The dial of this compass also carries the glass. Its datum is the centre of its underside, which lies on a flat case floor. A foam ring, 68 mm inside and 72 mm outside, sticks to its top at z = 9.2 and presses down with about 25 N. The surrounding bezel leaves a 73 mm bore. A central rivet with a 3 mm tail and a 4 mm collar clamps the dial down. The needle's tips sweep a radius of up to 28.6 mm, with the blade's underside at z = 5.0, and the needle may lean 7 degrees about a point at z = 8.5. The scale needs a mark every 5 degrees, easy to read, with the four main directions distinct. Nothing magnetic is allowed. Production is 20,000 a year.

One pressing can be both scale and glass support, so I dish 0.6 mm aluminium 5052. The floor is 57.4 mm across, and a 60 degree slope rises to a rim 72 mm in diameter at 9.2 mm. The open slope and radii of about 2 mm let the sheet form in a single draw. A needle leaning 7 degrees drops its tip by about 3.5 mm and still clears the floor by about 0.9 mm.

The dish is anodised black, then 72 ticks are engraved through to bright metal, which gives contrast without paint. They run from the floor up onto the slope, under and beyond the needle's tips. Every third tick starts further in. Ordinary ticks are about 0.7 mm wide, east and west 0.9 mm, north and south 1.2 mm. The deepest groove is 0.28 mm, under half the sheet. The centre hole is 3.1 mm, for the rivet.

CAD program (CadQuery, mm):

```python
"""Dial."""

from math import cos, radians, sin, tan
import cadquery as cq

RIVET_PLAY = 0.1  # holes over the riveted tails
DIAL_T, DIAL_D = 0.6, 72
DIAL_FLOOR_D, DIAL_H, DIAL_SLOPE = 57.4, 9.2, 60
DIAL_COVE, DIAL_SHOULDER = 2, 1.8  # radii at the foot and the top of the slope
TICK_STEP, LONG_STEP = 5, 15
SHORT_TICK_R, LONG_TICK_R, TICK_CLIMB = 27.4, 26.2, 1.6  # where ticks start, and how far they run up the slope
FINE_CUT = (1, 0.16)  # groove: diameter, depth; as narrow as the smallest ball mill cuts
EAST_WEST_CUT, NORTH_SOUTH_CUT = (1.5, 0.16), (1.5, 0.28)
FOOT_TAIL_D = 3

SLOPE_X, SLOPE_Z = cos(radians(DIAL_SLOPE)), sin(radians(DIAL_SLOPE))
HALF_TAN = tan(radians(DIAL_SLOPE / 2))


def dial_line(below=0):
    """Points of the dial's face, or of a line parallel to it, from the centre outward."""
    foot = DIAL_FLOOR_D / 2 + below * HALF_TAN
    top = foot + (DIAL_H - DIAL_T) / tan(radians(DIAL_SLOPE))
    floor_z, rim_z = DIAL_T - below, DIAL_H - below
    cove = (DIAL_COVE + below) * HALF_TAN  # from the corner to the ends of its arc
    shoulder = (DIAL_SHOULDER - below) * HALF_TAN
    return [
        (0, floor_z),
        (foot - cove, floor_z),
        (foot + cove * SLOPE_X, floor_z + cove * SLOPE_Z),
        (top - shoulder * SLOPE_X, rim_z - shoulder * SLOPE_Z),
        (top + shoulder, rim_z),
        (DIAL_D / 2, rim_z),
    ]


def tick(start, ball, depth):
    """Round groove that runs from the floor up the slope."""
    lift = ball / 2 - depth
    foot, z = DIAL_FLOOR_D / 2 - lift * HALF_TAN, DIAL_T + lift
    bend = (DIAL_COVE - lift) * HALF_TAN
    end = (foot + TICK_CLIMB * SLOPE_X, z + TICK_CLIMB * SLOPE_Z)
    path = (
        cq.Workplane("XZ")
        .moveTo(start, z)
        .lineTo(foot - bend, z)
        .tangentArcPoint((foot + bend * SLOPE_X, z + bend * SLOPE_Z), relative=False)
        .lineTo(*end)
        .wire()
        .val()
    )
    inner = cq.Plane(origin=(start, 0, z), xDir=(0, 0, 1), normal=(-1, 0, 0))
    outer = cq.Plane(origin=(end[0], 0, end[1]), xDir=(-SLOPE_Z, 0, SLOPE_X), normal=(SLOPE_X, 0, SLOPE_Z))
    return (
        cq.Workplane(cq.Plane(origin=(start, 0, z), xDir=(0, 0, 1), normal=(1, 0, 0)))
        .circle(ball / 2)
        .sweep(path)
        .union(cq.Workplane(inner).sphere(ball / 2, angle1=0))
        .union(cq.Workplane(outer).sphere(ball / 2, angle1=0))
    )


ticks = [(tick(SHORT_TICK_R, *FINE_CUT), [a for a in range(0, 360, TICK_STEP) if a % LONG_STEP]),
         (tick(LONG_TICK_R, *FINE_CUT), [a for a in range(0, 360, LONG_STEP) if a % 90]),
         (tick(LONG_TICK_R, *EAST_WEST_CUT), [0, 180]),
         (tick(LONG_TICK_R, *NORTH_SOUTH_CUT), [90, 270])]
grooves = [
    groove.val().moved(cq.Location((0, 0, 0), (0, 0, 1), a))
    for groove, angles in ticks
    for a in angles
]

face, back = dial_line(), dial_line(DIAL_T)
dial = (
    cq.Workplane("XZ")
    .moveTo(*face[0])
    .lineTo(*face[1])
    .tangentArcPoint(face[2], relative=False)
    .lineTo(*face[3])
    .tangentArcPoint(face[4], relative=False)
    .lineTo(*face[5])
    .lineTo(*back[5])
    .lineTo(*back[4])
    .tangentArcPoint(back[3], relative=False)
    .lineTo(*back[2])
    .tangentArcPoint(back[1], relative=False)
    .lineTo(*back[0])
    .close()
    .revolve(360, (0, 0, 0), (0, 1, 0))
    .cut(cq.Workplane("XY").circle((FOOT_TAIL_D + RIVET_PLAY) / 2).extrude(DIAL_H, both=True))
    .cut(cq.Compound.makeCompound(grooves))
)

result = dial
```
